A quadcopter's visible-light camera is changed from time to time, and its mount has to take whichever board is in stock: 32 to 38 mm square, with M2.5 holes on squares of 28 to 34 mm. The datum is the midpoint between two M3 screws, 32 mm apart, on a flat shelf whose front edge is 7 mm ahead of them. The lens looks forward, its axis 29.5 mm above the shelf, with the board's back 10 mm ahead of the screws. A plug socket of 10 x 5 mm sticks out 5 mm behind the board, 2 mm above the axis. The roof is 57 mm above the shelf. The camera weighs 23 g, and the mount must hold it steady in flight and hard landings; ten are needed yearly.

Hole squares of different sizes share the same diagonals. Four diagonal slots therefore fit every board, with centres from 19.8 to 24 mm off the axis, the half-diagonals of 28 and 34 mm squares. They are 2.9 mm wide for M2.5 screws.

The bracket is an angle of sintered PA12, 40 mm wide and 3 mm thick, with a 14 mm foot. It is printed on its side, so that the layers run round the bend and aren't pulled apart there. A 3 mm rib behind the upright stops it from nodding.

Raised pads 3 mm high surround the slots. They hold the board off the upright, so parts on its back don't touch. A 22 x 18 mm opening, set 2 mm above the axis, lets the socket and its plug through, and the rib ends below it. The upright is 49.5 mm tall, which leaves 7.5 mm under the roof.

The part in OpenSCAD (millimetres):

```openscad
// Camera bracket. Its origin is the middle of the foot's front edge.

$fn = 96;
eps = 0.01;

M2_5_CLEAR = 2.7;
PRINT_CLEAR = 3.4;  // an M3 screw through printed nylon
DECK_T = 1.6;
DECK_UNDER = 105;
DECK_TOP = DECK_UNDER + DECK_T;
POST_STACK = [15, 10, 15];
POST = POST_STACK[0] + POST_STACK[1] + POST_STACK[2];
DAMPER_H = 10;
CAGE_T = 1;
FLOOR_UNDER = DECK_TOP + DAMPER_H;
FLOOR_TOP = FLOOR_UNDER + CAGE_T;
SHELF_T = 3;
SHELF_NOSE = -133;
SHELF_UNDER = FLOOR_TOP + POST;
SHELF_TOP = SHELF_UNDER + SHELF_T;
CLAMP_H = 31;
CLAMP_T = 8;
CLAMP_FRONT = -130;
CLAMP_SCREWS = 32;
CLAMP_Y = CLAMP_FRONT + CLAMP_T / 2;
THERMAL_Z = SHELF_UNDER - CLAMP_H / 2;
LENS_PITCH = 48;
CAMERA = 38;
CAMERA_LIFT = 3;
CAMERA_Z = THERMAL_Z + LENS_PITCH;
BRACKET_W = 40;
BRACKET_T = 3;
BRACKET_FOOT = 14;
BRACKET_BOSS = 5.5;
BRACKET_R = 3;
CAMERA_PATTERNS = [28, 34];

function pair(x, y) = [[-x, y], [x, y]];

CLAMP_BOLTS = pair(CLAMP_SCREWS / 2, CLAMP_Y);

rise = CAMERA_Z - SHELF_TOP;
slots = (CAMERA_PATTERNS[0] + CAMERA_PATTERNS[1]) / 2 / sqrt(2);
run = (CAMERA_PATTERNS[1] - CAMERA_PATTERNS[0]) / sqrt(2);

module camera_slots(width) {
    for (a = [45 : 90 : 315])
        rotate(a)
            hull()
                for (x = [-run / 2, run / 2])
                    translate([slots + x, 0])
                        circle(d = width);
}

module upright() {
    height = rise + BRACKET_W / 2;
    translate([0, BRACKET_T, 0])
        rotate([90, 0, 0])
            linear_extrude(BRACKET_T)
                hull() {
                    translate([-BRACKET_W / 2, 0])
                        square([BRACKET_W, height - BRACKET_R]);
                    for (x = [-1, 1])
                        translate([x * (BRACKET_W / 2 - BRACKET_R), height - BRACKET_R])
                            circle(r = BRACKET_R);
                }
}

module rib() {
    top = rise - CAMERA / 4;
    rotate([90, 0, 90])
        linear_extrude(BRACKET_T, center = true)
            polygon([
                [BRACKET_T - eps, BRACKET_T - eps],
                [BRACKET_FOOT, BRACKET_T - eps],
                [BRACKET_FOOT, BRACKET_T],
                [BRACKET_T, top],
                [BRACKET_T - eps, top]
            ]);
}

module face() {
    translate([0, 0, rise])
        rotate([90, 0, 0])
            children();
}

difference() {
    union() {
        translate([-BRACKET_W / 2, 0, 0])
            cube([BRACKET_W, BRACKET_FOOT, BRACKET_T]);
        upright();
        rib();
        face()
            translate([0, 0, -eps])
                linear_extrude(CAMERA_LIFT + eps)
                    camera_slots(BRACKET_BOSS);
    }
    face()
        linear_extrude(2 * (BRACKET_T + CAMERA_LIFT), center = true) {
            camera_slots(M2_5_CLEAR + 0.2);
            translate([0, 2])  // for the camera's plug
                offset(r = 4)
                    square([22 - 2 * 4, 18 - 2 * 4], center = true);
        }
    for (p = CLAMP_BOLTS)
        translate([p[0], p[1] - SHELF_NOSE, -eps])
            cylinder(d = PRINT_CLEAR, h = BRACKET_T + 2 * eps);
}
```
